Design the upper housing of a rail-mounted base for four plug-in surge modules: 72 mm wide, below z 50.5, flame class V-0, 50,000 a year (x, y from the rail's middle, z from 6.5 mm behind its face). Modules at y ±9 and ±27 sit at z 23.5 in a 45 mm bay, with 6 x 1.5 blades at x ±17.8, which spread sprung sockets on copper strips, and catches at z 45.5 to 47.5; each seat also passes a 2.8 x 1.4 pin at -5.5 and holds a 4.4 mm octagonal insert at +4.4 from its middle. The cover snaps over a carrier 87.2 x 69.2 with barbs at x ±31, and is screwed to it at x 5.1. At x -34.6 on every y, and at x 34.6, y 27, it admits 8 mm wires at z 17.4 and a screwdriver to 10 mm screw heads that top out at z 43.8, which it must hold back when they are loosened; neighbouring terminals need 9.5 mm through air. A 12.4 mm wide plug enters at x 45, y -27.6, below z 10. Inside, the cover also holds down a copper neutral bar, whose upright bridge at y 18.2 tops out at z 17.6, a signal board with its top at z 11.6 and a signal slide with its top at z 20.

Snap windows, thin walls and the V-0 demand point to unfilled PA6 V0, injection moulded. One core forms the inside; four slides form the parallel outer faces and their windows. Outer walls are 1.2 mm thick at the foot and, with the core's draft, 1.6 mm at z 44; the bay walls are 1.1 mm.

The catches need an undercut near the rim. From z 44 the bay wall leans outward, so the core can reach up beneath the roof and leave an opening through the wall. The catch springs into it, and no inner slide is needed.

Screwdriver holes are 7 mm wide, so a ring of about 26 mm² bears on a slotted 10 mm head that is backed out. Walls between the terminals hang down to 0.2 mm above the carrier's floor and lengthen the way through air.

Blade windows are 3.2 x 7.6 mm with bevelled edges. Collars beneath them stop the socket leaves 2.95 mm from the blade's middle, before a crooked blade can overbend them. Inner ribs hold the copper strips down.

CAD program (build123d, mm):

```python
"""Cover."""

import math
from build123d import *

DRAFT = 0.6
PLAY, SLACK = 0.2, 0.3
PITCH = 18
SLOTS = [(k - 1.5) * PITCH for k in range(4)]  # L1, L2, L3, N
GAPS = [y + PITCH / 2 for y in SLOTS[:3]]
SIDES = (-1, 1)
TERMINALS = [(-1, y) for y in SLOTS] + [(1, SLOTS[3])]  # three lines, neutral, ground
HALF_L, HALF_W, WALL = 45, 2 * PITCH, 1.2
HEEL_X, END_LOW, END_HIGH = 20, 4, 44
CROWN = [(41.5, 47.6), (32, 49), (22.8, 49.3)]
BAY_SWEEP = [(22, 36.5), (20.5, 23)]
BAY_Z, SEAT_Z, DECK = 21.5, 23.5, 1.3
BAY_X, SEAT_HALF, RIM_R = 22.5, 7.6, 1
BAY_T, HOLLOW_X = 1.1, 24.5
GUIDE_X, GUIDE_T, GUIDE_Z = 20.5, 1.2, 45
CATCH_W, SILL_Z = 9, 45.3
CATCH_X, LEAN_Z = BAY_X + BAY_T + 0.3, 44  # the rim leans back so that the core reaches under it
SOCKET_X, WINDOW = 17.8, (3.2, 7.6)
TERMINAL_X, DRIVER_D, BLANK_D, LABEL_STEP = 34.6, 7, 8, 0.3
ENTRY, ENTRY_Z, FUNNEL = 8, 17.4, 0.6
END_BARB = (4.6, 2.6)
SNAP_X, SNAP_Z, SNAP = 31, 10.7, (2.2, 3)
CODE_Y = 4.4
CODE_AF = 4.5
CODE_H, SLEEVE_D, SLEEVE_BORE, SLEEVE_L = 1.8, 5.3, 4.1, 3.2
FIX_X, FIX_D, FIX_HEAD, FIX_SUNK = 5.1, 2.2, 3.8, 0.3
BOSS_D = 4.4
BOSS_Z = 21.6
TOP, INNER_L, INNER_W, DECK_Z, UNDER_Z = CROWN[2][1], HALF_L - WALL, HALF_W - WALL, BAY_Z - DECK, SEAT_Z - DECK
CODE_Z = SEAT_Z - CODE_H
RAIL_Z = 6.5
FLOOR_Z = 8
RIB_T = 1.2
SHUT_OFF = 2.5
STRIP_T = 2
STRIP_W = 7
STRIP_R = 1.6
JAW_Z = 21.2
FOOT_X = 12.8
BRIDGE_Y, BRIDGE_H = GAPS[2] + 0.2, 6  # the neutral bar's bridge, 2 x 6; 5.5 of air to the nearest cover screw, over the carrier's plastic boss round it
LEAF_W = 8.4
LEAF_STOP = 2.95
WINDOW_Z = 21.3
SCREW_L = 17
HEAD_D = 10
HEAD_H = 3.6
SOCKET_Z, SCREW_Z = FLOOR_Z + STRIP_T, JAW_Z + STRIP_T
BRIDGE_Z = SOCKET_Z + STRIP_R
TIP_Y = -5.5
TIP = (2.8, 1.4)
PIN_Y = -6.3
PIN_W = 5.2
PIN_MIDDLE = PIN_Y + PIN_W / 2
FINGER_RIB_X = 3.6
BOARD_Z = 10
BOARD_T = 1.6
PLUG_Y = -27.6
PLUG = (8.6, 12.4, 9.6)
CUT = Mode.SUBTRACT
UP = (Align.CENTER, Align.CENTER, Align.MIN)
DOWN = (Align.CENTER, Align.CENTER, Align.MAX)


def tan(degrees):
    return math.tan(math.radians(degrees))


def span(middle, size):
    return middle - size / 2, middle + size / 2


def facing(side, y=0):
    """A place on the right (1), or turned to the left (-1)."""
    return Location((0, y, 0), (0, 0, 90 - 90 * side))


HERE = [Location()]
EACH_SLOT = [Pos(0, y) for y in SLOTS]
EACH_SOCKET = [facing(side, y) for side in SIDES for y in SLOTS]
EACH_TERMINAL = [facing(side, y) for side, y in TERMINALS]
TIP_HOLE = span(0, TIP[0] + 2 * PLAY), span(TIP_Y, TIP[1] + 2 * PLAY)


def rib(xs, ys, root, tip, at=HERE, draft=DRAFT, mode=Mode.ADD, grow=0):
    """A drafted block at each of the places: xs by ys at its root, narrower at its tip."""
    length, width, height = abs(xs[1] - xs[0]) + grow, abs(ys[1] - ys[0]) + grow, abs(tip - root)
    lean, foot = height * tan(draft), Location((sum(xs) / 2, sum(ys) / 2, root), (90 if tip > root else -90, 0, 0))
    with Locations(*[place * foot for place in at]):
        Wedge(length, height, width, lean, lean, length - lean, width - lean, align=(Align.CENTER, Align.MIN, Align.CENTER), mode=mode)


def pocket(xs, ys, floor, mouth, at=HERE, draft=DRAFT, mode=CUT):
    """A drafted hollow: xs by ys at its floor, wider at its mouth."""
    rib(xs, ys, mouth, floor, at, draft, mode, 2 * abs(mouth - floor) * tan(draft))


def block(xs, ys, zs, at=HERE, mode=Mode.ADD):
    rib(xs, ys, *zs, at, 0, mode)


def prism(points, ys, at=HERE, mode=Mode.ADD):
    """An outline of (x, z) points that runs from one y to the other."""
    with BuildSketch(*[place * Plane.XZ.offset(-sum(ys) / 2).location for place in at]) as outline:
        Polygon(*points, align=None)
    extrude(outline.sketch, abs(ys[1] - ys[0]) / 2, both=True, mode=mode)


def cover_inside():
    with BuildPart() as inside:
        rib(span(0, 2 * INNER_L), span(0, 2 * INNER_W), END_LOW, TOP)
        block(span(0, 2 * INNER_L), span(0, 2 * INNER_W), (-1, END_LOW))
        with BuildSketch(Plane.XZ):
            with BuildLine():
                roof = ThreePointArc((CROWN[0][0] - 0.9, CROWN[0][1] - WALL), (CROWN[1][0], CROWN[1][1] - DECK), (BAY_X + BAY_T + 0.28, TOP - DECK))
                Polyline(roof @ 1, (BAY_X + BAY_T, DECK_Z), (0, DECK_Z), (0, -1), (HALF_L, -1), (HALF_L, END_HIGH - 2), roof @ 0)
            make_face()
            mirror(about=Plane.YZ)
        extrude(amount=HALF_W, both=True, mode=Mode.INTERSECT)
        prism([(BAY_X + BAY_T, LEAN_Z - 0.3), (CATCH_X + 1.5, TOP - DECK), (CATCH_X + 1.5, TOP), (BAY_X, TOP)], span(0, PITCH - CATCH_W),
              [facing(side, y) for side in SIDES for y in (-HALF_W, *GAPS, HALF_W)], CUT)  # the wall leans with the rim between the notches
        # Walls between the poles; two shorter ones hold the board and the slide's arm down
        walls = [facing(-1, y) for y in GAPS] + [facing(1, GAPS[2])]
        for at, foot in ((walls, FLOOR_Z + PLAY), ([facing(1, GAPS[0])], BOARD_Z + BOARD_T + SLACK), ([facing(1, GAPS[1])], DECK_Z)):
            rib((BAY_X, HALF_L), span(0, 1.7), TOP, foot, at, mode=CUT)
        pocket(span(0, 2 * HOLLOW_X + 1), span(0, 3 * PITCH), DECK_Z, 0, mode=Mode.ADD)
        block(span(0, 2 * HOLLOW_X), span(0, 2 * (SEAT_HALF - DECK)), (DECK_Z, UNDER_Z), EACH_SLOT)
        block(span(0, PIN_W + 4 * PLAY), span(PIN_MIDDLE, PIN_W + 4 * PLAY), (DECK_Z, UNDER_Z), EACH_SLOT)  # room for the pin to rise
        pocket(*TIP_HOLE, UNDER_Z + 0.25, UNDER_Z, EACH_SLOT, 45, Mode.ADD)  # lead-in for its tip
        # Rings that keep the screws in; ribs that hold down the strips' feet, the neutral bar and the slide's fingers
        with Locations(*[place * Pos(TERMINAL_X, 0, SCREW_Z + SCREW_L + HEAD_H + PLAY) for place in EACH_TERMINAL]):
            Cone(HEAD_D / 2 - PLAY, HEAD_D / 2 - 0.1, HEAD_H + 2, align=UP, mode=CUT)
        rib((FOOT_X, FOOT_X + 1.4), span(0, STRIP_W - 1), UNDER_Z, SOCKET_Z + 0.1, EACH_TERMINAL, mode=CUT)
        for y, foot in ((GAPS[0], SOCKET_Z), (BRIDGE_Y, BRIDGE_Z + BRIDGE_H)):
            rib(span(SOCKET_X, 4), span(y, 1.3), DECK_Z, foot + PLAY, mode=CUT)
        block(span(FINGER_RIB_X, 0.9), span(0, 2 * SEAT_HALF), (DECK_Z, UNDER_Z), EACH_SLOT, CUT)
        for side in SIDES:  # barriers between the bridge and the sockets of the third line and the ground
            rib(span(side * SOCKET_X, 10), span(BRIDGE_Y + side * STRIP_T, RIB_T), UNDER_Z, BRIDGE_Z + BRIDGE_H / 2, mode=CUT)
        # Collars of the blade windows, which stop the leaves from being bent too far
        block(span(SOCKET_X, 2 * LEAF_STOP + 2), span(0, 2 * SEAT_HALF), (DECK_Z, UNDER_Z), EACH_SOCKET, CUT)
        block(span(SOCKET_X, 2 * LEAF_STOP), span(0, LEAF_W + 2 * SLACK + PLAY), (DECK_Z, WINDOW_Z), EACH_SOCKET)
        # Seats of the screw bosses, with a sleeve for each coding insert
        block((0, FIX_X + BOSS_D / 2 + 0.8), (CODE_Y - BOSS_D / 2 - 0.8, SEAT_HALF), (BOSS_Z, UNDER_Z), EACH_SLOT, CUT)
        with Locations(*[(0, y + CODE_Y, UNDER_Z) for y in SLOTS]):
            Cylinder(CODE_AF / 2 + 1.1, UNDER_Z - DECK_Z, align=DOWN, mode=CUT)
            Cylinder(SLEEVE_D / 2, UNDER_Z - CODE_Z + SLEEVE_L, align=DOWN, mode=CUT)
        with Locations(*[(FIX_X, y + CODE_Y, DECK_Z) for y in SLOTS]):
            Cylinder((BOSS_D + SLACK) / 2, BOSS_Z - DECK_Z, align=UP)
    return inside.part


def module_seat():
    top = TOP - DECK - 0.1
    with BuildPart() as seat:
        rib(span(0, 2 * CATCH_X + 2), span(0, 2 * SEAT_HALF), BAY_Z, top)
        pocket(span(0, 2 * HALF_L), span(0, 2 * (SEAT_HALF - GUIDE_T)), SEAT_Z, TOP + 1)
        mouth = [(GUIDE_X, BAY_Z), (GUIDE_X + 0.25, GUIDE_Z), (CATCH_X + PLAY, top)]
        prism(mouth + [(-x, z) for x, z in mouth[::-1]], span(0, PITCH), mode=CUT)
        with BuildSketch(Plane.YZ):
            with Locations((0, SEAT_Z - 1.5)):
                RectangleRounded(2 * SEAT_HALF - 0.1, 3, 0.7)
        extrude(amount=BAY_X, both=True)
    return seat.part


def catch_notches():
    """Each catch of a module snaps over a sloping sill and under the roof."""
    pocket((GUIDE_X, CATCH_X), span(0, CATCH_W), SILL_Z, TOP, EACH_SOCKET, SHUT_OFF)
    prism([(BAY_X, SILL_Z - 1.4), (CATCH_X - 0.5, SILL_Z), (BAY_X, SILL_Z)], span(0, CATCH_W), EACH_SOCKET, CUT)


with BuildPart() as cover:
    with BuildSketch(Plane.XZ) as side:
        with BuildLine():
            Polyline((0, BAY_Z), (0, RAIL_Z + PLAY), (HEEL_X, RAIL_Z + PLAY), (HEEL_X + 0.1, 0), (HALF_L, END_LOW), (HALF_L, END_HIGH + 1), CROWN[0])
            ThreePointArc(*CROWN)
            flank = ThreePointArc(CROWN[2], *BAY_SWEEP)
            corner = TangentArc(flank @ 1, (BAY_SWEEP[1][0] - 1.7, BAY_Z), tangent=flank % 1)
            Line(corner @ 1, (0, BAY_Z))
        make_face()
        fillet(side.vertices().sort_by(Axis.Y)[-1], RIM_R)
        mirror(about=Plane.YZ)
    extrude(amount=HALF_W, both=True)
    rims = cover.faces().filter_by(Axis.Y).edges().filter_by_position(Axis.Z, FLOOR_Z, TOP)
    fillet(rims, 0.5)
    with BuildSketch(Plane.XZ):  # the rim of the bay, between the side walls
        with BuildLine():
            lean = Polyline((0, TOP + 0.1), (0, LEAN_Z), (BAY_X, LEAN_Z), (CATCH_X + PLAY, TOP - DECK))
            lip = TangentArc(lean @ 1, (CATCH_X + 1.7, TOP + 0.1), tangent=lean % 1)
            Line(lip @ 1, lean @ 0)
        make_face()
        mirror(about=Plane.YZ)
    extrude(amount=SLOTS[3] + SEAT_HALF - GUIDE_T / 2, both=True, mode=CUT)
    # Each slot: a raised seat and a pair of guide ribs on each wall
    with Locations(*EACH_SLOT):
        add(module_seat())
    pocket(span(0, 2 * BAY_X), span(0, 2 * (SEAT_HALF - GUIDE_T)), SEAT_Z, TOP + 1, EACH_SLOT)
    catch_notches()
    add(cover_inside(), mode=CUT)
    # Windows for the module's blades; holes for its status pin, coding insert and screw
    pocket(span(SOCKET_X, WINDOW[0]), span(0, WINDOW[1]), WINDOW_Z, SEAT_Z, EACH_SOCKET)
    pocket(span(SOCKET_X, WINDOW[0]), span(0, WINDOW[1]), SEAT_Z - 0.6, SEAT_Z, EACH_SOCKET, 45)
    block(*TIP_HOLE, (DECK_Z, SEAT_Z), EACH_SLOT, CUT)
    with BuildSketch(Plane.XY.offset(SEAT_Z)):
        with Locations(*[(0, y + CODE_Y) for y in SLOTS]):
            RegularPolygon(CODE_AF / 2, 8, major_radius=False, rotation=22.5)
    extrude(amount=-CODE_H, mode=CUT)
    with Locations(*[(0, y + CODE_Y, SEAT_Z) for y in SLOTS]):
        Hole(SLEEVE_BORE / 2, CODE_H + SLEEVE_L)
    with Locations(*[(FIX_X, y + CODE_Y, SEAT_Z) for y in SLOTS]):
        CounterSinkHole(FIX_D / 2 + 0.1, FIX_HEAD / 2 + FIX_SUNK, SEAT_Z - BOSS_Z, 90)
    # Shoulders: screwdriver holes, one blanked, and the step for the terminal label
    with Locations(*[place * Pos(TERMINAL_X, 0, CROWN[0][1]) for place in EACH_TERMINAL]):
        Cone(DRIVER_D / 2 + 0.1, DRIVER_D / 2, 8, align=DOWN, mode=CUT)
        Cone(DRIVER_D / 2, DRIVER_D / 2 + 0.9, 2, align=UP, mode=CUT)
    with Locations(Location((TERMINAL_X, SLOTS[2], CROWN[1][1] - 0.5), (0, 6, 0))):
        Cone(BLANK_D / 2, BLANK_D / 2 + 0.2, 1, align=UP, mode=CUT)
    with BuildSketch(Plane.XZ):
        with BuildLine():
            bed = SagittaArc((HALF_L + 0.1, END_HIGH - 0.1), (CROWN[0][0] - 0.2, CROWN[0][1] - LABEL_STEP), -0.4)
            Polyline(bed @ 1, (CROWN[0][0] - 0.3, TOP), (HALF_L + 0.1, TOP), bed @ 0)
        make_face()
        mirror(about=Plane.YZ)
    extrude(amount=HALF_W, both=True, mode=CUT)
    # Wire entries with their funnels, and a snap window under each
    mouths = [place * Pos(HALF_L, 0, ENTRY_Z) * Rot(0, 90, 0) for place in EACH_TERMINAL]
    block(span(0, ENTRY), span(0, ENTRY), (-2, 0), mouths, CUT)
    pocket(span(0, ENTRY), span(0, ENTRY), -FUNNEL, 0, mouths, 45)
    block(span(HALF_L, 4), span(0, END_BARB[0] + 2 * SLACK), (FLOOR_Z - PLAY, FLOOR_Z + END_BARB[1]), EACH_TERMINAL, CUT)
    # Snap windows of the sides, with broken edges
    windows = [Pos(x * SNAP_X, y * HALF_W, SNAP_Z + SNAP[1] / 2) * Rot(-90 * y, 0, 0) for x in SIDES for y in SIDES]
    block(span(0, SNAP[0]), span(0, SNAP[1]), (-2, 0), windows, CUT)
    pocket(span(0, SNAP[0]), span(0, SNAP[1]), -PLAY, 0, windows, 45)
    pocket(span(HALF_L, 4), span(PLUG_Y, PLUG[1] + 2 * PLAY), BOARD_Z, 0)

result = cover.part
```
